- Fixed shaft at the gear end of a drum motor. It holds the gear housing still and carries one end of the drum.
- Datum: the housing's outer face, z = 0, outward positive.
- Housing: 30 mm bore with a keyway 8 mm wide and 3.3 mm deep, at the top. A turning pinion inside leaves room down to z = -68.
- Drum bearing 6206, 30 mm bore, from z = 35 to 51; it must be held from moving inward.
- Seal sleeve, bore 29.955 mm, pressed on from z = 51 to 76.5.
- Conveyor bracket: 25 mm slot in a 20 mm plate, from z = 77.
- Between z = 7 and 30 a pinion comes within 27 mm of the axis.
- Loads: 2,500 N of belt load at the bracket, 2,930 N of gear reaction at the bearing in any direction, 152 N m from housing to bracket.
- The fitter must see from outside which way is up.
- Washed daily. 600 a year.

The worst bending is at the housing's face, when gear and belt forces oppose: 2,500 × 87 + 430 × 43 = 236 N m. On 30 mm that is 89 MPa, and torsion adds 29. Stainless steel 304 yields at about 200 MPa and stands the washing, so I turn the shaft from it and mill the flats.

The inner 52 mm are ground to 30.015 mm and pressed into the housing. A 40 mm key takes the torque: 152 / 0.015 = 10.1 kN on about 96 mm², or 106 MPa.

A collar 36 mm across, from z = 0 to 35, stops the shaft on the housing and the bearing on the shaft. The journal is 29.98 mm, so the bearing slides on and the sleeve presses.

The end is a 25 mm square, 32 mm long, with rounded corners. A shallow turned neck breaks the edge of the flats' shoulder, and the end has 0.5 mm chamfers. An arrow cut 0.3 mm deep in the end face points to the keyway's side, which is up.

CAD program (CadQuery, mm):

```python
"""Solid shaft. Here z = 0 is its inner end, so the housing's outer face is at z = 52; +x is up."""

from math import cos, radians, sin
import cadquery as cq

DRUM_JOURNAL_PLAY = 0.02
DRUM_BEARING = (30, 62, 16)
SHAFT_KEY = (40, 8, 7, 4, 3.3)
FACE = 400
HUB_L = 24
BEARING_Z = 1
BEARING_X = FACE / 2 + BEARING_Z - DRUM_BEARING[2]
CORE_X = 22
GEAR_NECK_Z = 128
SHAFT_D, SQUARE, SQUARE_L = 30, 25, 32  # the flats sit in the conveyor's brackets
END_CHAMFER, SHOULDER_CHAMFER = 0.5, 0.4  # round the solid shaft's square, where a hand meets it
STAND_OFF = 3  # the flats' shoulders keep the brackets off the turning hubs
SHOULDER_D = 36
SOLID_SEAT = 52
SOLID_FIT = 0.015
SQUARE_X = FACE / 2 + HUB_L + STAND_OFF
SOLID_X = CORE_X + GEAR_NECK_Z - SOLID_SEAT
ARROW_L, ARROW_W, ARROW_DEPTH = 5, 1, 0.3  # points to the keyway's side, which is up


def polar(r, angle):
    return r * cos(radians(angle)), r * sin(radians(angle))


def key_seat(key, d, z):
    """The round-ended keyway of a shaft, on +x."""
    plane = cq.Plane(origin=(d / 2 - key[3], 0, z), xDir=(0, 0, 1), normal=(1, 0, 0))
    return cq.Workplane(plane).slot2D(key[0], key[1]).extrude(key[2])


SHAFT_JOURNAL = SHAFT_D - DRUM_JOURNAL_PLAY
SOLID_PRESS = SHAFT_D + SOLID_FIT
SOLID_SHOULDER = BEARING_X - SOLID_X
SQUARE_Z = SQUARE_X - SOLID_X
SOLID_L = SQUARE_Z + SQUARE_L
NECK_R = (SHAFT_D - 0.2) / 2
SQUARE_NECK = [(NECK_R, SQUARE_Z - SHOULDER_CHAMFER), (NECK_R - SHOULDER_CHAMFER, SQUARE_Z), (NECK_R, SQUARE_Z + 1.5)]  # its flank chamfers the flats' shoulder

# Half section (radius, z), listed up the outside
SOLID_SHAFT = [
    (0, 0),
    ((SHAFT_D - 1) / 2, 0),
    (SOLID_PRESS / 2, 1.5),
    (SOLID_PRESS / 2, SOLID_SEAT),
    (SHOULDER_D / 2 - 0.5, SOLID_SEAT),
    (SHOULDER_D / 2, SOLID_SEAT + 0.5),
    (SHOULDER_D / 2, SOLID_SHOULDER - 0.5),
    (SHOULDER_D / 2 - 0.5, SOLID_SHOULDER),
    (SHAFT_JOURNAL / 2, SOLID_SHOULDER),
    (SHAFT_JOURNAL / 2, SQUARE_Z - 1),
    *SQUARE_NECK,
    (NECK_R, SOLID_L - END_CHAMFER),
    (NECK_R - END_CHAMFER, SOLID_L),
    (0, SOLID_L),
]
ARROW_TIP = SQUARE / 2 - 2


def square_cut(z0, z1):
    return (
        cq.Workplane("XY", origin=(0, 0, z0))
        .circle(SHAFT_D)
        .rect(SQUARE, SQUARE)
        .extrude(z1 - z0)
    )


shaft = (
    cq.Workplane("XZ")
    .polyline(SOLID_SHAFT)
    .close()
    .revolve(360, (0, 0), (0, 1))
    .cut(square_cut(SQUARE_Z, SOLID_L))
    .cut(key_seat(SHAFT_KEY, SHAFT_D, SOLID_SEAT / 2))
)
shaft = shaft.faces(">Z").edges("%LINE").chamfer(END_CHAMFER)

# The arrow's shaft and its two barbs all run back from the tip
arrow = cq.Sketch()
for length, angle in ((ARROW_L, 180), (3, 145), (3, -145)):
    dx, dy = polar(length / 2, angle)
    arrow = arrow.push([(ARROW_TIP + dx, dy)]).slot(length, ARROW_W, angle).reset()
arrow = arrow.clean()

result = shaft.cut(
    cq.Workplane("XY", origin=(0, 0, SOLID_L)).placeSketch(arrow).extrude(-ARROW_DEPTH)
)
```
